A cleaning robot of up to 100 kg has round cross tubes that pass through its side plates. This piece ties a tube to a plate and carries a lifting eye.
- Tube: 40 mm outside, 3 mm wall, square to the plate. It must neither slide nor turn.
- Plate: two 5.5 mm holes, 26 mm either side of the tube's axis and level with it. M5 screws come through from the far side and stand 14 mm out of the face.
- Eye: a bought M8 eye bolt, pointing straight up. Its shank is 18 mm long, its seat 20 mm across and its eye 36 mm wide. It must turn all round past the plate as it is screwed in.
- Load: a sling may hang the robot on two eyes, 500 N each.
- Wet outdoor use; 400 pieces a year.

The eye sets the shape. It sweeps 18 mm from its own axis, so I put its thread 21 mm off the plate, which leaves 3 mm. The 20 mm seat then needs depth on both sides of that line, and the collar becomes 32 mm long.

The shank needs 18 mm of thread above the tube. A boss with its top 40 mm over the tube's axis gives 19.9 mm. It is 22 mm wide there before its corners are rounded, which leaves a flat of 19.8 mm. The seat overhangs that by 0.1 mm a side, which does no harm.

The bore is 40.2 mm, so the tube slides in. An M6 set screw from below, opposite the eye, locks it. Two ears take the M5 screws in threads 16 mm deep, with about 3.4 mm of metal between thread and bore.

I mill it from 6061-T6 flat bar. Bore, ears and boss are one outline cut in one direction, and only the eye and set screw threads come in from the edge.

CAD program (build123d, mm):

```python
"""Tube collar. z runs along the tube's axis, and +y is up on the robot. The face at z = COLLAR_L lies on the plate."""

from collections import namedtuple
from math import acos, atan2, cos, degrees, dist, radians, sin, tan
from build123d import *

G14, G38, G12, G34 = 13.16, 16.66, 20.96, 26.44  # pipe threads G1/4, G3/8, G1/2 and G3/4 to ISO 228
SMA = 6.35  # 1/4-36 UNS, of an RP-SMA antenna socket
PITCH = {3: 0.5, 4: 0.7, 5: 0.8, 6: 1, 8: 1.25, 10: 1.5, 12: 1.5, 25: 1.5, G14: 1.337, G38: 1.337, G12: 1.814, G34: 1.814, SMA: 0.706, 22: 1}
TAP_DRILL = {3: 2.5, 4: 3.3, 5: 4.2, 6: 5, 8: 6.8, 10: 8.5, 12: 10.5, 25: 23.5, G14: 11.8, G38: 15.25, G12: 19, G34: 24.5}
Hole3 = namedtuple("Hole3", "at way d depth through", defaults=(False,))  # a tapped or drilled hole in any direction
UP, DOWN = (0, 0, 1), (0, 0, -1)
TUBE_D = 40
COLLAR_D, COLLAR_L, COLLAR_SCREWS, COLLAR_BOSS = 54, 32, 26, (22, 40)  # the lifting eye seats on the boss: its width and top
EYE_OFF = 21


def polar(r, angle, about=(0, 0)):
    return (about[0] + r * cos(radians(angle)), about[1] + r * sin(radians(angle)))


def aim(at, way, across=None):
    """A place whose z points along way."""
    return Location(Plane(origin=at, z_dir=way, x_dir=across))


def stepped(*steps, start=0, edge=0.5):
    """Half section of (diameter, length) steps along z. edge chamfers both ends; a negative one flares them, for a bore."""
    points, z = [], start
    for d, length in steps:
        points += [(d / 2, z), (d / 2, z + length)]
        z += length
    (r0, z0), (r1, z1) = points[0], points[-1]
    if edge:
        points = [(r0 - edge, z0), (r0, z0 + abs(edge)), *points[1:-1], (r1, z1 - abs(edge)), (r1 - edge, z1)]
    return section_of([(0, z0), *points, (0, z1)])


def section_of(points):
    """A half section through (r, z) points."""
    return Face(Wire.make_polygon([(r, 0, z) for r, z in points]))


def hull(*circles):
    """The outline round (centre, radius) circles, listed anticlockwise."""
    ways = [degrees(atan2(b[1] - a[1], b[0] - a[0]) - acos((ra - rb) / dist(a, b))) for (a, ra), (b, rb) in zip(circles, circles[1:] + circles[:1])]
    edges = []
    for k, (centre, r) in enumerate(circles):
        following, r_next = circles[(k + 1) % len(circles)]
        sweep = (ways[k] - ways[k - 1]) % 360
        edges.append(Edge.make_three_point_arc(*(polar(r, ways[k - 1] + sweep * f, centre) for f in (0, 0.5, 1))))
        edges.append(Edge.make_line(polar(r, ways[k], centre), polar(r_next, ways[k], following)))
    return Face(Wire(edges))


def rounded(points, r):
    """A polygon with round corners."""
    with BuildSketch(mode=Mode.PRIVATE) as outline:
        Polygon(*points, align=None)
        fillet(outline.vertices(), r)
    face = outline.face()
    return face if face.normal_at().Z > 0 else -face


def core_depth(hole):
    """A blind thread is drilled three pitches deeper than it is tapped."""
    return hole.depth + 3 * PITCH[hole.d]


def tap(holes):
    for h in holes:
        r, core, deep = h.d / 2, TAP_DRILL[h.d] / 2, core_depth(h)
        shape = [(r, h.depth), (0, h.depth)] if h.through else [(r, h.depth), (core, h.depth), (core, deep), (0, deep + core / tan(radians(70)))]
        add(aim(h.at, h.way) * Solid.revolve(section_of([(0, 0), (r, 0), *shape]), 360, Axis.Z), mode=Mode.SUBTRACT)


COLLAR_BORE = Hole3((0, 0, COLLAR_L), DOWN, TUBE_D + 0.2, COLLAR_L, True)
COLLAR_TAPS = [Hole3((s * COLLAR_SCREWS, 0, COLLAR_L), DOWN, 5, 16) for s in (-1, 1)]
COLLAR_EDGE_TAPS = [Hole3((0, y, COLLAR_L - EYE_OFF), (0, way, 0), d, abs(y) - TUBE_D / 2 + 0.5, True) for y, way, d in ((COLLAR_BOSS[1], -1, 8), (-COLLAR_D / 2, 1, 6))]  # eye and set screw


def collar_outline():
    width, top = COLLAR_BOSS
    with BuildSketch(mode=Mode.PRIVATE) as outline:
        add(hull(((-COLLAR_SCREWS, 0), 6), ((0, 0), COLLAR_D / 2)))
        add(hull(((COLLAR_SCREWS, 0), 6), ((0, 0), COLLAR_D / 2)))
        add(rounded([(-COLLAR_D / 2 + 3, 0), (COLLAR_D / 2 - 3, 0), (width / 2, top), (-width / 2, top)], 1.5))
        fillet([v for v in outline.vertices() if 15 < v.Y < top - 5], 10)
    return outline.sketch


with BuildPart() as collar:
    extrude(collar_outline(), COLLAR_L, dir=UP)
    revolve(stepped((COLLAR_BORE.d, COLLAR_L), edge=-0.5), Axis.Z, mode=Mode.SUBTRACT)
    tap(COLLAR_TAPS + COLLAR_EDGE_TAPS)

result = collar.part
```
